We need a floor between battery and electronics in a small drone. Datum: centreline, y aft, z from the ground, all mm.

Below, a pack 30 wide slides in from the tail, its top at z 23.9. Pressing its latch lifts it with up to 7 N, and it must not rise. Four bosses of the body end at z 24.2, at (±17.6, −24) and (±17.6, −2). The battery plug, at (−7, −30.3), has its top at z 17.6 and must be held down. Its leads come up to the board's front edge at y −38. Two spring leaves centred at (±17, 29.4), 24 long, end at z 18.1 and must not climb out.

Above lies the main board, 30 wide and 1 thick, y −38 to 33, underside at z 28.9, with holes at (±12.2, −11) and (±12.2, 10). Its power button at (0, 20) is pushed with 2.6 N. A video board, 26 × 20 × 1, stands upright at y −41. The body's top shell closes over all this: two of its ribs end at z 25.4 over the floor's tail, at x ±12.5, y 37 to 41, and two more end at z 45.6 over the video board. All screws in the floor and the board are thread-forming, 1.4 × 5. Yearly need: 100,000.

One ABS moulding can do all of this if everything points straight up or down from a plate, so that the mould opens without slides. The plate is 1.2 mm thick with its underside at z 24.2, 0.3 mm above the pack.

Upward stand four bosses to z 28.9, with 1.1 mm pilots cored right through. A pin near the button takes its push, so the board doesn't bend. Two slotted posts, 9 mm tall, keep the video board upright by its edges, with 0.1 mm of play at the foot; the top shell's ribs keep it from rising.

Downward go the keepers. One rib ends 0.1 mm over the battery plug, and four end 0.2 mm over the spring leaves. Two shallow ramps come within 0.15 mm of the pack near its latch, and the top shell's ribs hold the plate's tail down, so thumb pressure can't lift it further. The screws alone wouldn't do: the nearest are 38 mm ahead of the ramps' rear end, and 7 N there would bend the bare plate up by over 5 mm, mostly in the 4 mm between those screws and the side ribs, where it is flat and only 1.2 mm thick. Side ribs 30.6 mm apart guide the pack in. A window at the front lets the battery leads through, and three larger ones open the plate under the board.

The part in CadQuery (millimetres):

```python
"""Deck."""

import math
import cadquery as cq

WALL = 1.2
DRAFT = 0.6  # ribs, bosses and the posts' slots; the bores are straight
PILOT = 1.1
CLEAR = 1.6
BOSS = 3
REAR_SEAM = 18.3
PIVOT_X = 24.3
REAR_Y = 29.4
NOSE_REST = 6.2
LEAF_PRELOAD = 0.6
LEAF_THICK = 0.4
LEAF_SPAN = 22
LEAF_BEND, LEAF_ANGLE, LEAF_FLANK = 1.6, 45, 0.5  # the nose: inner radius, slant and length of its flanks
PACK_HALF = 15
PACK_FRONT = -27
PACK_TOP = 23.9
PACK_PLAY = 0.3
PLUG_X, PLUG_Y, PLUG_Z, PLUG_SIZE, PLUG_PITCH = -7, -30.3, 11.6, (9, 4, 6), 4
DECK_Z, DECK_FRONT, DECK_REAR = PACK_TOP + PACK_PLAY, -44, 41
DECK_SCREW_X = 17.6
DECK_SCREW_Y = (-24, -2)
BOARD_Z = DECK_Z + 4.7
BOARD_FRONT = -38
BOARD_HOLES = [(x, y) for y in (-11, 10) for x in (12.2, -12.2)]
WIFI_Y, WIFI_SIZE = -41, (26, 20, 1)
BUTTON_AT = (0, 20)


def level(z):
    return cq.Workplane("XY", origin=(0, 0, z))


def slope(angle):
    return math.tan(math.radians(angle))


def prism(at, width, length, root, tip, draft=DRAFT):
    """An extrusion that narrows from its root to its tip by the draft."""
    by = 2 * abs(tip - root) * slope(draft)
    return (
        cq.Workplane("XY", origin=(*at, root))
        .rect(width, length)
        .workplane(offset=tip - root)
        .rect(width - by, length - by)
        .loft(ruled=True)
    )


def pegs(points, root, tip, d):
    """Round bosses, d across at their root."""
    height = tip - root
    cone = cq.Solid.makeCone(d / 2, d / 2 - height * slope(DRAFT), height)
    return level(root).pushPoints(points).eachpoint(lambda loc: cone.moved(loc), True)


def leaf_rise():
    """How far the detent leaf's nose stands out from its legs."""
    angle = math.radians(LEAF_ANGLE)
    return (2 * LEAF_BEND + LEAF_THICK) * (1 - math.cos(angle)) + LEAF_FLANK * math.sin(angle)


def leaf_x():
    """The face of the detent leaf that its two supports bear on."""
    return PIVOT_X - NOSE_REST + LEAF_PRELOAD - leaf_rise() - LEAF_THICK


def leaf_ends(y, beyond):
    """The two places along the body that lie so far beyond the leaf's span."""
    return [y + way * (LEAF_SPAN / 2 + beyond) for way in (1, -1)]


def make_side(half, top):
    """The right-hand ribs and post."""
    # guides the pack
    y0, y1 = DECK_SCREW_Y[1] + 4, DECK_REAR - 1
    side = prism((half + WALL / 2, (y0 + y1) / 2), WALL, y1 - y0, DECK_Z, REAR_SEAM + 2)

    # keeps it from rising with its latch
    side = side.union(
        cq.Workplane("YZ", origin=(10, 0, 0))
        .polyline([(25, DECK_Z), (26, PACK_TOP + 0.15), (36, PACK_TOP + 0.15), (38, DECK_Z)])
        .close()
        .extrude(WALL)
    )

    # keep the rear leaves in
    x0, x1 = half + 0.5, leaf_x() + 1
    for y in leaf_ends(REAR_Y, -1.5):
        side = side.union(prism(((x0 + x1) / 2, y), x1 - x0, WALL, DECK_Z, REAR_SEAM))

    # holds the wifi board
    height = 9
    by = height * slope(DRAFT)
    foot = cq.Sketch().rect(3, 3.8).vertices().fillet(0.5)
    tip = cq.Sketch().rect(3 - 2 * by, 3.8 - 2 * by).vertices().fillet(0.5 - by)
    post = (
        cq.Workplane("XY", origin=(WIFI_SIZE[0] / 2, WIFI_Y, top))
        .placeSketch(foot, tip.moved(cq.Location(cq.Vector(0, 0, height))))
        .loft(ruled=True)
    )
    return side.union(post)


def make_deck():
    """Roof of the battery tunnel."""
    half, top = PACK_HALF + PACK_PLAY, DECK_Z + WALL
    width, _, thick = WIFI_SIZE

    right = [
        (half, DECK_FRONT),
        (half, PACK_FRONT - 0.5),
        (half + WALL, PACK_FRONT + 0.5),
        (half + WALL, DECK_REAR),
    ]
    deck = (
        level(DECK_Z)
        .polyline(right + [(-x, y) for x, y in reversed(right)])
        .close()
        .extrude(WALL)
        .edges("|Z")
        .edges("<Y or >Y")
        .fillet(1)
    )
    deck = deck.union(
        level(DECK_Z)
        .pushPoints([(0, y) for y in DECK_SCREW_Y])
        .slot2D(2 * DECK_SCREW_X + 3.4, 3.4)
        .extrude(WALL)
    )
    deck = deck.union(
        level(DECK_Z)
        .pushPoints([(0, y) for y in leaf_ends(REAR_Y, -1.5)])
        .rect(2 * leaf_x() + 2, WALL)
        .extrude(WALL)
    )

    side = make_side(half, top)
    deck = deck.union(side).union(side.mirror("YZ"))

    deck = deck.union(pegs(BOARD_HOLES, top, BOARD_Z, BOSS + 0.4))
    deck = deck.union(pegs([(0, BUTTON_AT[1] - 4.5)], top, BOARD_Z, 2))  # takes the push on the power button
    deck = deck.union(prism((PLUG_X, PLUG_Y), 1.3, 4, DECK_Z, PLUG_Z + PLUG_SIZE[2] + 0.1))  # holds the battery plug down
    deck = deck.cut(prism((0, WIFI_Y), width + 0.2, thick + 0.1, top, top + 10, -DRAFT))

    # windows
    deck = deck.cut(
        level(DECK_Z)
        .pushPoints([(0, y) for y in (-14, 5, 24)])
        .rect(17, 13)
        .extrude(WALL)
        .edges("|Z")
        .fillet(2)
    )
    deck = deck.cut(
        level(DECK_Z)
        .center(PLUG_X, BOARD_FRONT + 0.8)
        .rect(PLUG_PITCH + 3, 5.6)
        .extrude(WALL)
        .edges("|Z")
        .fillet(1)
    )

    # screw holes
    deck = deck.copyWorkplane(level(BOARD_Z)).pushPoints(BOARD_HOLES).hole(PILOT)
    return (
        deck.copyWorkplane(level(top))
        .pushPoints([(x, y) for x in (DECK_SCREW_X, -DECK_SCREW_X) for y in DECK_SCREW_Y])
        .hole(CLEAR)
    )


result = make_deck()
```
